In a pool robot, this gear drives the right front wheel forward and must let go when the shaft reverses. It works on a round 7.8 mm shaft end, 35 mm from the axis of the wheel's internal ring, which has module 2, 50 teeth and tooth spaces that narrow from 3.6 mm at its inner end to 3.1 mm at its outer end. Measured outward from the inner face of the clutch hub's flange, the ring runs from -0.8 to 20.7 mm. The hub's six face teeth stand from 2.2 to 4 mm, between radii of 6.2 and 10.3 mm, with square driving flanks and ramped backs; a 16 mm washer closes the space at 15 mm. A spring of 14.4 mm diameter, 0.9 mm wire and 13 mm free length presses the gear onto the hub. A jammed track loads it with 3.5 N m, in gritty water, and 60,000 are built yearly.

The centre distance and the ring fix 15 teeth: 2 x (50 - 15) / 2 = 35 mm. Acetal slides well when wet and needs no grease, and moulding gives gear teeth and ratchet in one piece.

The teeth are 12 mm wide and 3.3 mm thick, which leaves nearly 0.2 mm of backlash for grit, and a little over 0.1 mm when the gear is lifted. The jam puts 3.5 / 0.015 = 233 N on a tooth, about 233 / (12 x 2 x 0.29) = 33 MPa at its root.

Six matching face teeth drive on square flanks. In reverse their ramps push the gear outward. It can lift 2.4 mm before its hub meets the washer, more than the teeth's 1.8 mm, and it stays inside the ring. A ring-shaped pocket holds the spring, which keeps the unit short. The 8 mm bore turns and slides on the shaft with 0.2 mm of play at its inner end, which its draft widens to 0.36 mm at the outer end.

The part in CadQuery (millimetres):

```python
"""Steering pinion. It turns and slides on the shaft's round end; a spring in its pocket holds it against the clutch hub."""

import math
import cadquery as cq

FINE = 0.6  # draft of ribs, teeth, bores and deep walls
RING_MODULE = 2
PINION_TEETH = 15
PINION_TOOTH = 3.3
RATCHET_TEETH, RATCHET_R, RATCHET_Z, RATCHET_H, RATCHET_RAMP = 6, (6.2, 10.3), 2.2, 1.8, 4.6  # z = 0 is the inner face of the clutch hub's flange, and +z points outward
STEERING_Z, STEERING_W, STEERING_LIFT = RATCHET_Z + RATCHET_H + 0.05, 12, 2.4
CLUTCH_SEAT = STEERING_Z + 2.4
WASHER_Z = 15
SHAFT_END_D = 7.8


def tan(degrees):
    return math.tan(math.radians(degrees))


def polar(r, degrees):
    return r * math.cos(math.radians(degrees)), r * math.sin(math.radians(degrees))


def spun(points):
    """A solid of revolution about z, from corners (r, z)."""
    return cq.Workplane("XZ").polyline(points).close().revolve(360, (0, 0), (0, 1))


def gear(module, teeth, tip, root, thick, z0, z1):
    """Involute teeth, 20 degrees, the first along +x; thick at the pitch circle. They narrow by their draft from z0 to z1."""
    pitch = module * teeth / 2
    base = pitch * math.cos(math.radians(20))

    def section(z, grow):
        def flank(r, k, hand):
            roll = math.acos(min(base / r, 1))
            half = (thick + 2.13 * grow) / (2 * pitch) + tan(20) - math.radians(20) - math.tan(roll) + roll
            return polar(r, 360 * k / teeth + hand * math.degrees(half))

        low, high = root + grow, tip + grow
        radii = (low, base + 0.3 + grow, (base + high) / 2, high)
        wire = cq.Workplane("XY", origin=(0, 0, z))
        for k in range(teeth):
            foot, start, middle, end = [flank(r, k, -1) for r in radii]
            wire = wire.lineTo(*foot) if k else wire.moveTo(*foot)
            wire = wire.lineTo(*start).threePointArc(middle, end)
            foot, start, middle, end = [flank(r, k, 1) for r in radii]
            wire = wire.lineTo(*end).threePointArc(middle, start).lineTo(*foot)
        return wire.close().val()

    return cq.Workplane(obj=cq.Solid.makeLoft([section(z0, 0), section(z1, -abs(z1 - z0) * tan(FINE))], True))


def pinion_teeth(z0, z1):
    pitch = RING_MODULE * PINION_TEETH / 2
    return gear(RING_MODULE, PINION_TEETH, pitch + 2, pitch - 2.3, PINION_TOOTH, z0, z1)


def ratchet(root, way):
    """Face teeth that stand on z = root and point up (1) or down (-1). Their square flanks drive; their ramps lift the pinion."""
    side = [(0, -0.5), (0, RATCHET_H), (0.8, RATCHET_H), (RATCHET_RAMP, 0), (RATCHET_RAMP, -0.5)]
    tooth = (
        cq.Workplane("YZ", origin=(RATCHET_R[0], 0, 0))
        .polyline([(way * (y + 0.05), root + way * z) for y, z in side])
        .close()
        .extrude(RATCHET_R[1] - RATCHET_R[0])
    )
    return [tooth.rotate((0, 0, 0), (0, 0, 1), 360 * k / RATCHET_TEETH) for k in range(RATCHET_TEETH)]


top, hub_top, bore = STEERING_Z + STEERING_W, WASHER_Z - STEERING_LIFT, SHAFT_END_D / 2 + 0.1
pinion = pinion_teeth(STEERING_Z, top)
for tooth in ratchet(STEERING_Z, -1):
    pinion = pinion.union(tooth)
pinion = pinion.cut(spun([(6, CLUTCH_SEAT), (9.2, CLUTCH_SEAT), (9.4, top + 1), (0, top + 1), (0, hub_top), (5.9, hub_top)]))
pinion = pinion.cut(spun([(0, STEERING_Z), (bore + 0.5, STEERING_Z), (bore, STEERING_Z + 0.5), (bore + 0.08, hub_top), (0, hub_top)]))

result = pinion
```
